Front cover of a dancing robot's chest, over the control computer. Positions are from the torso's underside at its middle: height, sideways, forward.

- Four posts end 81 mm forward, at heights of 102 and 152 mm, 62 mm to each side. Each has a thread-forming stud, 2.9 mm in diameter and 8 mm long. The posts are fastened from inside the torso.
- The computer behind is 96 mm wide, reaches from 77 to 147 mm in height, and 77 mm forward.
- A sensor panel, 78 mm high and 30 mm wide with round ends, looks out at a height of 194 mm, about 106 mm forward.
- The neighbouring shells curve to a half width of 149 mm and about 105 mm forward.
- It takes kicks and falls without carrying the robot's structure, and a technician can replace it.
- No screws may show in front.
- 400 a year.

A part that gets kicked should be tough and cheap to replace. PC-ABS, injection-moulded 2.2 mm thick in the middle and up to 2.8 mm at the widest corners, and then painted, does both, and 400 a year is enough to carry a simple mould.

The plate follows the chest's curve but stands 1.2 mm proud of its neighbours, so small differences at the seam don't show as a step in the wrong direction. Its outline widens from 174 mm at the foot to 249 mm and closes in an arch at a height of 258 mm. This covers the computer and surrounds the sensor.

Four bosses on the inside run back to the posts and are cored for the thread-forming studs. Since the posts are screwed from behind, the front stays clean. Everything is shaped along one pull, straight forward.

The sensor's opening is 79 × 31 mm, 0.5 mm clear all round. Two slits of 30 × 3 mm lie under the arch.

The model, in build123d:

```python
"""Breast plate. The origin is the torso's underside at its middle; z is up and -y is forward.
The branches for yokes and bands belong to the torso's other shells and do nothing here."""

import math
from functools import cache
from build123d import *

X, Y, Z = Vector(1, 0, 0), Vector(0, 1, 0), Vector(0, 0, 1)
FRONT = -1
BACK = 1
BOTH = (1, -1)
THROUGH = 400
SHOULDER_X, SHOULDER_Z = 207, 274  # crossing of the shoulder axes, on the torso
SHOULDER_CANT = 10
ARM_NECK = 62  # pitch output face to the roll axis, and twist output face to the elbow
LEAD_IN = 0.4
CLEAR = {2: 2.2, 3: 3.4, 4: 4.5, 5: 5.5, 6: 6.6}
TAPPING_PILOT = 2.45
PILOT_DEPTH = 22
OUT = 6  # output face above the mounting face
BEAD_RISE = 1.2
CAGE_Y, CAGE_T = 48, 3
HANDLE_X = 85
HANDLE_Z = (198, 292)
HANDLE_T = 10
SHELF_Z = 84
SOCKET_ROOT = 96
SOCKET_Z = (-44, -32)
BATTERY = (160, 112, 82)
LATCH_NOTCH = (22, 24)
PANEL = (30, 78)
PANEL_Z = 194
BREAST = ((87, 76), (115, 142), (124.5, 156), (62, 226), (0, 258))  # half outline: foot, waist, corner, flank and crown of the arch
BAND_TOP = 150
CHEST_SLOT, CHEST_SLOT_AT, CHEST_SLOT_LEAN = (30, 3), (35, 243), 30  # slits under the crown of the arch
FRONT_POSTS = {"Front band": ((36, 54), (70, 66)), "Breast plate": ((62, 102), (62, 152)), "Chest yoke": ((57, 288), (69, 246))}
STANDOFFS = {"Front band": 15, "Breast plate": 30, "Chest yoke": 25}  # from the cage to the shells' bosses
BACK_WELLS = {"Back band": ((20, 36), (32, 71), (56, 62), (90, 143)), "Back yoke": ((76, 190), (72, 290))}
STOP_X, STOP_Y, STOP_Z, STOP_HOLE, STOP_PAD = -20, 87, 55, 16.2, 3  # the button takes a panel of 3.5 at most
STOP_HEAD = 30
VENT, VENT_PITCH, VENT_Z = (40, 4), 10, 232
COLLAR_Z = 321
COLLAR_TILT = 5
WALL, TORSO_WALL = 2, 2.2
DRAFT, BORE_DRAFT, SKIN_DRAFT = 1, 0.6, 1.5
SEAM = 0.5
BOSS_D = 9.2
STUD_D = 6.2
WELL_D = 6.4
WELL_FLOOR = 2
TORSO_SKIN = ((29, 86, -77, 77, 2.3), (60, 110, -90, 86, 2.4), (91, 128, -99, 93, 2.5), (130, 142, -104, 97, 2.6), (164, 149, -105, 98, 2.6),
              (202, 140, -104, 98, 2.6), (240, 129, -101, 96, 2.7), (275, 120, -96, 93, 2.7), (298, 114, -90, 90, 2.7), (312, 107, -84, 87, 2.6),
              (321, 97, -77, 85, 2.6), (332, 82, -66, 81, 2.6)), None, None


def frame(origin, z_dir, x_dir=None):
    return Plane(origin=origin, x_dir=x_dir, z_dir=z_dir).location


def point(at, *p):
    return (at * Pos(*p)).position


def way(at, v):
    return point(at, v) - at.position


def pairs(points):
    """Each point with its mirror image across x = 0."""
    return [(s * x, v) for x, v in points for s in BOTH]


def across_y(y):
    """Sketch plane in x and z; it extrudes toward -y."""
    return Plane.XZ.offset(-y)


FLIP = Rot(180, 0, 0)


def profile(*points, edge=LEAD_IN):
    """Half section of a turned piece through (diameter, z) points, with its square outside corners chamfered."""
    corners = [Vector(d / 2, z) for d, z in points]
    turn = sum(a.cross(b).Z for a, b in zip(corners, corners[1:] + corners[:1]))
    outline = []
    for a, b, c in zip(corners[-1:] + corners, corners, corners[1:] + corners[:1]):
        u, v = (b - a).normalized(), (c - b).normalized()
        cut = min(edge, 0.4 * (b - a).length, 0.4 * (c - b).length)
        square = edge and b.X > 0 and abs(u.dot(v)) < 0.01 and u.cross(v).Z * turn > 0
        outline += [b - u * cut, b + v * cut] if square else [b]
    return Plane.XZ * Face(Wire.make_polygon(outline))


def round_form(at, *points):
    """Solid through (diameter, z) points, round the z of the place."""
    return Solid.revolve(profile((0, points[0][1]), *points, edge=0), 360, Axis.Z).moved(at)


def cut_round(places, *points):
    """Cuts the round form at each place, whose z looks out of the face."""
    with Locations(*places):
        add(round_form(Location(), *points), mode=Mode.SUBTRACT)


def drilled(places, d, depth):
    cut_round(places, (d, 0), (d, -depth), (0, -depth))


def lean(depth, draft=DRAFT):
    return depth * math.tan(math.radians(draft))


def skin_section(z, half, front, back, full_back, full_front, mid, side, draft):
    """Outline at height z; fullness 2 is an ellipse, 5 nearly square. Both halves lean in from mid by the draft."""
    edges = []
    for deep, power in ((back - mid, full_back), (front - mid, full_front)):
        bulge, slope = (8 * 0.5 ** (1 / power) - 4) / 3, lean(abs(deep), draft)
        quarter = [(half, mid), (half - slope, mid + bulge * deep), (bulge * half + slope, mid + deep)]
        edges.append(Edge.make_bspline([(s * x, y, z) for s in BOTH for x, y in quarter[::s]], [0] * 4 + [1] * 2 + [2] * 4, 3))
    return Wire([edges[side < 0], Edge.make_line((-half, mid, z), (half, mid, z))] if side else edges)


def rounded(row, depth, how):
    """Rows that close an end: a dome, a drum about x, an ear about x or y that thins at its tip, a ball about x or y, or a flat with a round edge."""
    z, half, front, back, *full = row
    rows = []
    for f in ({"drum": 0.045, "dome": 0.07}.get(how, 0.12), 0.2, 0.3, 0.4, 0.5, 0.6, 0.7, 0.8, 0.87, 0.93, 0.97, 0.99, 1):
        thin, ball = 1 - 0.6 * (1 - f) ** 3, (1 - (1 - f * f) ** (full[0] / 2)) ** (1 / full[0])
        fx, fy = {"dome": (f, f), "drum": (1, f), "x": (thin, f), "y": (f, thin), "ball x": (ball, f), "ball y": (f, ball), "flat": (1, 1)}[how]
        edge = abs(depth) * (1 - f) * (how == "flat")
        rows.append((z + depth * (1 - math.sqrt(1 - f * f)), half * fx - edge, front * fy + edge, back * fy - edge, *full))
    return rows


def even(rows):
    """Rows at even steps, on curves through the given ones that never overshoot them."""
    steps = [math.hypot(b[0] - a[0], max(abs(v - u) for u, v in zip(a[1:4], b[1:4]))) for a, b in zip(rows, rows[1:])]
    rates = [[(v - u) / h for u, v in zip(a, b)] for a, b, h in zip(rows, rows[1:], steps)]
    slopes = [rates[0], *([2 * p * q / (p + q) if p * q > 0 else 0 for p, q in zip(a, b)] for a, b in zip(rates, rates[1:])), rates[-1]]
    out, count = [], min(max(round(sum(steps) / 9), 8), 36)
    for i in range(count):
        s, k = i * sum(steps) / (count - 1), 0
        while k < len(steps) - 1 and s > steps[k]:
            s, k = s - steps[k], k + 1
        t, h = s / steps[k], steps[k]
        out.append([(1 + 2 * t) * (1 - t) ** 2 * a + t * (1 - t) ** 2 * h * p + t * t * (3 - 2 * t) * b + t * t * (t - 1) * h * q
                    for a, b, p, q in zip(rows[k], rows[k + 1], slopes[k], slopes[k + 1])])
    return out


@cache
def skin(form, side=0, wall=0, draft=SKIN_DRAFT):
    """Smooth solid along z, or its FRONT or BACK half. With wall: the room inside, which runs 1 past open ends and the parting."""
    rows, start, end = form
    rows = [(*r[:4], *(r[4] if isinstance(r[4], tuple) else (r[4], r[4]))) for r in rows]
    near = [(rows[max(k - 1, 0)], rows[min(k + 1, len(rows) - 1)]) for k in range(len(rows))]
    rows = [(r[0], *(r[i] - wall * math.copysign(math.hypot(1, (b[i] - a[i]) / (b[0] - a[0])), r[i]) for i in (1, 2, 3)), *r[4:]) for r, (a, b) in zip(rows, near)]
    past = math.copysign(bool(wall), wall)
    for s, how in zip(BOTH, (start, end)):
        first, *rest = rows[::s]
        first = (first[0] + s * (wall if how else -past), *first[1:])
        rows = ((rounded(first, s * (how[0] - wall), how[1]) if how else [first]) + rest)[::s]
    return Solid.make_loft([skin_section(*r, -side * past, side, draft) for r in even(rows)])


def bosses(places, d=BOSS_D, length=80):
    """They widen from the frame out to a shell's wall."""
    return [Solid.make_cone(d / 2, d / 2 + lean(length, BORE_DRAFT), length, Plane(at)) for at in places]


def well_forms(places, m=3, length=80):
    return [round_form(at, (WELL_D + 2 * lean(length, BORE_DRAFT), length), (WELL_D, WELL_FLOOR), (CLEAR[m], WELL_FLOOR), (CLEAR[m], -1), (0, -1)) for at in places]


def wells(places, m=3, length=80):
    """Holes for the screws that hold a shell from outside."""
    add(well_forms(places, m, length), mode=Mode.SUBTRACT)


def pilots(places, outside):
    """Holes for thread-forming screws, cored down to a wall's thickness under the outside."""
    for at in places:
        hits = [(p - at.position).dot(way(at, Z)) for p, _ in outside.find_intersection_points(Axis(at.position, way(at, Z)))]
        depth = min(math.floor(max(hits) - 1.2 * WALL), PILOT_DEPTH)
        cut_round([at * FLIP], (TAPPING_PILOT, 0), (TAPPING_PILOT - 2 * lean(depth, BORE_DRAFT), -depth), (0, -depth))


def prism(sketch, along):
    return Solid.extrude(sketch.sketch.face(), along)


STOP = frame((STOP_X, STOP_Y, STOP_Z), Y, X)


def shoulder_axis(s):
    return Pos(s * SHOULDER_X, 0, SHOULDER_Z) * Rot(0, -s * SHOULDER_CANT, 0)


def shoulder_case(s):
    return shoulder_axis(s) * frame((-s * (ARM_NECK + OUT), 0, 0), s * X, -Z)


def front_posts(name):
    return [frame((x, -CAGE_Y - CAGE_T, z), -Y) for x, z in pairs(FRONT_POSTS[name])]


def front_bosses(name):
    return [at * Pos(0, 0, STANDOFFS[name]) for at in front_posts(name)]


def back_wells(name):
    return [frame((x, CAGE_Y + CAGE_T, z), Y) for x, z in pairs(BACK_WELLS[name])]


def breast_outline(grow):
    foot, waist, corner, flank, crown = BREAST
    with BuildSketch(across_y(5)) as outline:
        with BuildLine():
            Polyline((0, foot[1]), foot, waist, corner, flank)
            TangentArc(crown, flank, tangent=(1, 0))
            mirror(about=Plane.YZ)
        make_face()
        if grow:
            offset(amount=grow, kind=Kind.INTERSECTION)
    return prism(outline, -Y * THROUGH)


COLLAR_AT = Pos(0, 0, COLLAR_Z) * Rot(COLLAR_TILT, 0, 0)


def arm_holes():
    return [round_form(shoulder_case(s), (SOCKET_ROOT + 1, 80), (SOCKET_ROOT + 1, SOCKET_Z[0]), (0, SOCKET_Z[0])) for s in BOTH]


def stop_pad(inset=0):
    """Flat seat of the stop button, or with inset the room behind it."""
    d, top = STOP_HEAD + 3 - 2 * inset, -STOP_PAD * inset / WALL
    return round_form(STOP, (d, top), (d + 2 * lean(12), -12 - inset), (0, -12 - inset))


name = "Breast plate"

side, proud = FRONT if name in FRONT_POSTS else BACK, BEAD_RISE * (name == "Breast plate")
posts = bosses(front_bosses(name), STUD_D) if side == FRONT else bosses(back_wells(name))
outside, inside = skin(TORSO_SKIN, side, -proud), skin(TORSO_SKIN, side, TORSO_WALL - proud)
with BuildPart() as shell:
    add(outside)
    if name == "Back band":  # the stop button stands between two bosses that take a blow on it to the cage
        add(stop_pad())
        inside = inside.fuse(stop_pad(WALL))
    add(inside.cut(*posts), mode=Mode.SUBTRACT)
    if name == "Breast plate":
        add(breast_outline(0), mode=Mode.INTERSECT)
        with BuildSketch(Plane.XZ):
            with Locations((0, PANEL_Z)):
                SlotOverall(PANEL[1] + 2 * SEAM, PANEL[0] + 2 * SEAM, rotation=90)
            for s, middle in zip(BOTH, pairs([CHEST_SLOT_AT])):
                with Locations(middle):
                    SlotOverall(*CHEST_SLOT, rotation=-s * CHEST_SLOT_LEAN)
        extrude(amount=THROUGH, mode=Mode.SUBTRACT)
    elif name.endswith("yoke"):
        split(bisect_by=Plane.XY.offset(BAND_TOP + SEAM))
        split(bisect_by=Plane(COLLAR_AT).offset(-SEAM), keep=Keep.BOTTOM)
        add(arm_holes(), mode=Mode.SUBTRACT)
    else:
        split(bisect_by=Plane.XY.offset(BAND_TOP), keep=Keep.BOTTOM)
    if name in ("Chest yoke", "Front band"):
        add(breast_outline(SEAM), mode=Mode.SUBTRACT)
    if name == "Back yoke":  # the computers' air leaves here; it enters round the waist
        with BuildSketch(Plane.XZ):
            with Locations((0, VENT_Z)), GridLocations(VENT[0] + VENT_PITCH, VENT_PITCH, 2, 7):
                SlotOverall(*VENT)
            with Locations(*pairs([(HANDLE_X, sum(HANDLE_Z) / 2)])):  # the handles stand through it
                RectangleRounded(HANDLE_T + 3 * SEAM, HANDLE_Z[1] - HANDLE_Z[0] + 3 * SEAM, 1)
        extrude(amount=-THROUGH, mode=Mode.SUBTRACT)
    if side == BACK:  # opening for the battery, with a finger notch at each latch
        with BuildSketch(Plane.XZ):
            with Locations((0, SHELF_Z + BATTERY[2] / 2)):
                RectangleRounded(BATTERY[0] + 4, BATTERY[2] + 2, 4)
                SlotOverall(BATTERY[0] + 2 * LATCH_NOTCH[0], LATCH_NOTCH[1])
        extrude(amount=-THROUGH, mode=Mode.SUBTRACT)
    if name == "Back band":
        drilled([STOP], STOP_HOLE, STOP_PAD)
    if side == FRONT:
        pilots(front_bosses(name), outside)
    else:
        wells(back_wells(name))

result = shell.part
```
